Behind a robot's elbow a domed plastic cap covers the end of a motor. Water from a hose must not get in where the cap meets the milled end of the aluminium housing. The joint is a rounded square, 86 mm high and 78 mm wide, and the housing's wall there is 4 mm thick; the cap's edge is about 2.6 mm wide, and 3.8 mm at the top. From the joint's centre, four M3 screws stand 29 mm to each side, at 25 mm above and 26 mm below; each passes through a 5 mm metal sleeve that keeps cap and housing 1.25 mm apart. The cap is moulded, is opened for service and must not be bent by its seal. Design the seal for 400 arms a year.

Four screws round a flexible cap give little pressure between them, so the seal has to be soft: closed-cell foam, 2 mm thick when free and 1.25 mm when the sleeves bottom. The sleeves carry the screws' force, and the cap only presses the foam.

The 4 mm wall sets the width. The band is 3.5 mm wide and starts 0.3 mm inside the cap's edge, so it rests on metal all the way round and stays out of sight. The cap's edge is narrower, and at the sides and below it squeezes only the outer 2.3 mm of the band; that is still more than the foam's thickness.

The screws stand inside the band. A 10 mm eye joins each one to it, with a 5.1 mm hole that fits over the sleeve. The four eyes hold the gasket in place while the cap goes on. A laser cuts it from sheet, so 400 a year need no cutting die.

The model, in build123d:

```python
"""Cap gasket, drawn flat: x points up the joint, y across it, and the origin lies 15 mm above the joint's centre."""

import math
from bisect import bisect
from collections import namedtuple
from itertools import accumulate
from build123d import *

FOAM, FOAM_GAP = 2, 1.25  # foam under the covers, free and squeezed
LIMITER = (3.8, 5)
LEAD = 0.5  # lead-in chamfers
PITCH = {2: 0.4, 2.5: 0.45, 3: 0.5, 4: 0.7, 5: 0.8, 6: 1, 8: 1, 10: 1, 12: 1, 20: 1.5}
ELBOW_BACK = -48
CAP_ROWS = [(-71.5, -43, -6, 20, 2.4), (-69.7, -48, -1, 27, 2.8), (-65, -53, 6, 33, 3), (-57.5, -56, 16.5, 37, 3), (ELBOW_BACK - FOAM_GAP, -58, 28, 39, 3)]
CAP_SCREWS = [(y, z) for y in (-29, 29) for z in (10, -41)]
SIDES = {"+X": (1, 0, 0), "-X": (-1, 0, 0), "+Y": (0, 1, 0), "-Y": (0, -1, 0), "+Z": (0, 0, 1), "-Z": (0, 0, -1)}


def point(axis, at, level):
    """The point at `level` on an axis; `at` holds its other two coordinates, in order."""
    return Vector({"X": (level, *at), "Y": (at[0], level, at[1]), "Z": (*at, level)}[axis[-1]])


def on(side, at, level):
    """A place whose z looks to `side`."""
    return Plane(point(side, at, level), x_dir=point(side, (1, 0), 0), z_dir=SIDES[side]).location


def sign(side):
    return 1 if side[0] == "+" else -1


def grid(size, centre=(0, 0)):
    return [(centre[0] + i * size[0] / 2, centre[1] + j * size[1] / 2) for i, j in ((1, 1), (-1, 1), (-1, -1), (1, -1))]


def rounded(points, r=0):
    """A flat outline through the corners, rounded by r."""
    face = Face(Wire.make_polygon([(*p, 0) for p in points]))
    return face.fillet_2d(r, face.vertices()) if r else face


def pad(size, centre=(0, 0), r=0):
    return rounded(grid(size, centre), r)


def disc(d, centre=(0, 0)):
    return Face(Wire.make_circle(d / 2, Plane((*centre, 0))))


def loop(points):
    return Wire([Edge.make_spline([Vector(p) for p in points], periodic=True, parameters=list(range(len(points) + 1)))])


def laid(face, axis, level):
    """A flat outline, stood square to an axis at `level`."""
    return {"X": Plane.YZ.offset(level), "Y": Plane.XZ.offset(-level), "Z": Plane.XY.offset(level)}[axis[-1]].location * face


def prism(face, axis, a, b):
    return Solid.extrude(laid(face, axis, a), point(axis, (0, 0), b - a))


def turned(profile):
    """The solid of a (radius, z) outline about z."""
    return Solid.revolve(Plane.XZ.location * rounded(profile), 360, Axis.Z)


def oval(a0, a1, b, n, count=32):
    """A section from a0 to a1, b to each side; n = 2 is an ellipse, 6 nearly square."""
    power = lambda v: math.copysign(abs(v) ** (2 / n), v)
    fine = [((a0 + a1) / 2 - (a1 - a0) / 2 * power(math.cos(t)), b * power(math.sin(t))) for t in (k * math.pi / 400 for k in range(801))]
    run = [0, *accumulate(math.dist(p, q) for p, q in zip(fine, fine[1:]))]
    spots = [(bisect(run, s := run[-1] * k / count) - 1, s) for k in range(count)]
    return [tuple(p + (q - p) * (s - run[i]) / (run[i + 1] - run[i]) for p, q in zip(fine[i], fine[i + 1])) for i, s in spots]


def inset(points, by):
    """An anticlockwise outline, moved inward."""
    p, n = [Vector(q) for q in points], len(points)
    ways = [((p[(k + 1) % n] - p[k]).normalized() + (p[k] - p[k - 1]).normalized()).normalized() for k in range(n)]
    return [(q.X - by * w.Y, q.Y + by * w.X) for q, w in zip(p, ways)]


Flat = namedtuple("Flat", "name side top floor outline", defaults=[None])
Seat = namedtuple("Seat", "name side top floor d at fit mouth island", defaults=[(0, 0), False, None, 0])
Holes = namedtuple("Holes", "name side top kind d depth spots through jig", defaults=[False, False])


def tap_drill_depth(holes):
    return holes.depth + (0.5 if holes.through else 3 * PITCH[holes.d])


def cutters(feature):
    """The solids that a machined feature takes away."""
    f, axis, s = feature, feature.side[1], sign(feature.side)
    if isinstance(f, Flat):
        return [prism(f.outline or pad((800, 800)), axis, f.floor, f.top + s)]
    if isinstance(f, Seat):
        r, deep = f.d / 2, abs(f.top - f.floor) + 1
        lead = [(r, abs(f.mouth - f.floor) - LEAD), (r + LEAD, abs(f.mouth - f.floor)), (r + LEAD, deep)] if f.mouth is not None else [(r, deep)]
        return [on(f.side, f.at, f.floor) * turned([(f.island / 2, 0), (r, 0), *lead, (f.island / 2, deep)])]
    r, tip = f.d / 2, math.tan(math.radians(20))
    if f.kind == "tap":
        core, deep = (f.d - PITCH[f.d]) / 2, tap_drill_depth(f)
        end = [(r, -deep), (0, -deep)] if f.through else [(r, -f.depth), (core, -f.depth), (core, -deep), (0, -deep - core * tip)]
    elif f.kind == "countersink":
        end = [(r, 0), (0, -r)]
    else:
        end = [(r, -f.depth), (0, -f.depth - (0 if f.through or f.kind in ("counterbore", "gap") else r * tip))]
    tool = turned([(0, 0.2), (r, 0.2), *end])
    return [on(f.side, at, f.top) * tool for at in f.spots]


def machine(features):
    """Cuts the features into the part that is being built."""
    for stage in (Flat, Seat, Holes):
        if tools := [tool for f in features if isinstance(f, stage) for tool in cutters(f)]:
            add(tools, mode=Mode.SUBTRACT, clean=False)


def pierced(face, d, spots):
    return (face - [disc(d, at) for at in spots]).faces()[0]


def gasket_outline(points, spots):
    """A band 3.5 wide just inside the rim, with an eye at each screw."""
    outer, inner = Face(loop(inset(points, 0.3))), Face(loop(inset(points, 3.8)))
    return pierced(outer - (inner - [disc(10, at) for at in spots]), LIMITER[1] + 0.1, spots)


def cap_gasket_outline():
    return gasket_outline(oval(*CAP_ROWS[-1][1:])[::-1], [(z, y) for y, z in CAP_SCREWS])


face = cap_gasket_outline()
thickness = FOAM
features = ()

with BuildPart() as sheet:
    extrude(face, amount=thickness, dir=(0, 0, 1))
    machine(features)

result = sheet.part
```
